A short linear servo inside a robot thumb bends it by pushing on a pin. This part connects the servo's nut to that pin.

With z = 0 at the nut's flange:
- the nut has a spigot 5 mm long, with an M4.5 x 0.5 thread that stops 1 mm short of the flange;
- the 3 mm lead screw passes through the spigot and reaches z = 8.6 when the servo is drawn in;
- the part slides through a 6.0 mm hole in the servo's nose, whose face lies at z = 8.6 when the servo is drawn in;
- beside the pin, the thumb's backbone comes within 3 mm of the part's axis;
- the pin is hardened, 2.5 mm in diameter, and crosses the axis at z = 11.5; the part swivels on it;
- the pin is held by links whose inner faces are 12.3 mm apart, and should be bent as little as possible.

The working thrust is up to 345 N, and the motor can reach 480 N. 1,000 a year, greased, indoors.

A narrow eye in a 12.3 mm gap would load the pin at its middle and bend it. So the head is 12 mm wide and fills the gap, and the pin is mainly sheared. The pressure in the eye is only 345 / (12 × 2.5) = 11.5 MPa. Phosphor bronze runs on the hardened pin without a bush, in a hole reamed to 2.53 mm.

Behind the head is a tube 5.95 mm in diameter, which slides in the servo's nose. It screws over the spigot until its mouth meets the flange, and is then turned back by less than half a turn to square the eye with its pin, and held there by thread locker, so the thread carries the thrust. At the thread its wall is 0.7 mm: 480 / 11.9 mm² is 40 MPa.

The bore narrows to 3.15 mm for the screw and stops at z = 9.4, 0.8 mm beyond the screw's tip and 0.8 mm short of the eye. Its floor is cut flat: an ordinary drill's point would reach 0.95 mm deeper and break into the eye. The part is turned with a 12 mm head, which is then milled to 5 mm thick to pass the backbone.

The model, in build123d:

```python
"""Wide rod end. A thumb rod's end; its mouth, at z = 0, meets the nut's flange, and its bore ends short of the eye. It fills its fork, so that the pin is sheared and hardly bent."""

import math
from build123d import *

PIN = 2.5
PLAY = 0.03
FIT = 0.05
LEAD_IN = 0.3
DRAFT = math.tan(math.radians(1))
CARRIER_W = 12
LEAD = 0.5
ROD_D = 4.5
ROD_BORE = 3.15
EYE_TIP = 2.4
EYE_DOME = 2.2
TUBE_D = 5.95
TUBE_EYE = 11.5
TUBE_FLOOR = 9.4
TUBE_TAPPED = 5.8
RUN_OUT = 1
HEAD_FLATS = 5
HEAD_BACK = 2.1


def level(z=0):
    return Plane.XY.offset(z)


def outline(plane, corners):
    """A polygon; a third number rounds that corner."""
    with BuildSketch(plane) as sketch:
        turn = sum(a[0] * b[1] - a[1] * b[0] for a, b in zip(corners, [*corners[1:], corners[0]]))
        Polygon(*[c[:2] for c in corners][::1 if turn > 0 else -1], align=None)
        for u, v, radius in (c for c in corners if len(c) > 2):
            fillet(sketch.vertices().sort_by_distance((u, v))[0], radius)
    return sketch.sketch


def box(u0, u1, v0, v1, radius=0):
    return [(u, v, radius) if radius else (u, v) for u, v in ((u0, v0), (u1, v0), (u1, v1), (u0, v1))]


def discs(plane, places, d):
    with BuildSketch(plane) as sketch:
        with Locations(*places):
            Circle(d / 2)
    return sketch.sketch


def lathe(profile, mode=Mode.ADD):
    """Turns (diameter, z) points about z."""
    revolve(outline(Plane.XZ, [(d / 2, *rest) for d, *rest in profile]), Axis.Z, mode=mode)


def cross_holes(places, d, width=0, plane=Plane.YZ, ends=(1, -1)):
    """Pin holes; in a piece of the given width their ends have a lead-in."""
    extrude(discs(plane, places, d), 15, both=True, mode=Mode.SUBTRACT)
    if width:
        add([lead_in(plane, place, d, end * width / 2) for place in places for end in ends], mode=Mode.SUBTRACT)


def lead_in(plane, place, d, at):
    return post(*(plane.from_local_coords((*place, at + math.copysign(1, at) * z)) for z in (-LEAD_IN - 0.1, 0.1)), d - 0.2, 1)


def post(a, b, d, taper=DRAFT):
    """A drafted boss or core pin, d across at a and widening toward b."""
    way = Vector(b) - Vector(a)
    return Solid.make_cone(d / 2, d / 2 + taper * way.length, way.length, Plane(a, z_dir=way))


def push_tube_outside(kind):
    tip, back = TUBE_EYE + EYE_TIP, TUBE_EYE - HEAD_BACK
    return [(TUBE_D - 0.3, 0), (TUBE_D, 0.15), *([(TUBE_D, tip, EYE_DOME)] if kind == "swing" else [(TUBE_D, back), (CARRIER_W, back), (CARRIER_W, tip)])]


kind = "bend"

with BuildPart() as end:
    lathe([(0, TUBE_FLOOR), (ROD_BORE, TUBE_FLOOR), (ROD_BORE, TUBE_TAPPED + 1.5), (ROD_D - LEAD, TUBE_TAPPED + 1.5), (ROD_D - LEAD, TUBE_TAPPED), (ROD_D, TUBE_TAPPED),
           (ROD_D, RUN_OUT), (ROD_D + FIT, RUN_OUT), (ROD_D + FIT, 0), *push_tube_outside(kind), (0, TUBE_EYE + EYE_TIP)])
    for toward in (1, -1) if kind == "bend" else ():
        extrude(outline(level(TUBE_EYE - HEAD_BACK - 0.3), box(-7, 7, toward * HEAD_FLATS / 2, toward * 7)), 6, mode=Mode.SUBTRACT)
    cross_holes([(0, TUBE_EYE)], PIN + PLAY, push_tube_outside(kind)[-1][0])

result = end.part
```
